- Two equal rings on the lower end of a lifting screw. One keeps a gear off the upper bearing; the other keeps a locknut off the lower one.
- Shaft: 20 mm.
- Each ring presses on a bearing's inner ring, 30 mm outside. The seal beside that ring must not be touched.
- Datum for the upper one: the bearing's top face. A fixed cap with a 33 mm hole surrounds the ring, and its screw heads reach 9.65 mm up. The turning gear must pass over them.
- Datum for the lower one: the bearing's bottom face. A fixed lip with a 40 mm hole reaches 6 mm down, and the locknut should stand outside it.
- Force: up to 10 kN along the axis.
- 400 a year.

Length comes first. The gear has to clear screw heads at 9.65 mm, so 11 mm leaves 1.35. The same 11 puts the locknut 5 mm beyond the lower lip, within reach of a spanner. One part therefore serves both places.

The outside is 29 mm, half a millimetre inside the edge of the inner ring all round, so it stays off the seal. It also leaves 2 mm to the fixed cap. The bore is 20.2, which slides over the shaft.

With the edges broken by 0.5, the end face runs from 21.2 to 28 mm, or 263 mm². At 10 kN that is 38 MPa, easy for C45. The faces matter more than the strength: if they are not parallel, the nut bends the shaft as it is tightened. The rings are turned from bar and faced to length.

The part in CadQuery (millimetres):

```python
"""Spindle spacer."""

import cadquery as cq

LEAD_IN = 0.5
BEARING_BORE = 20
SPACER_D = 29
SPACER_L = 11

result = (
    cq.Workplane("XY")
    .circle(SPACER_D / 2)
    .circle((BEARING_BORE + 0.2) / 2)
    .extrude(SPACER_L)
    .faces("<Z or >Z")
    .edges()
    .chamfer(LEAD_IN)
)
```
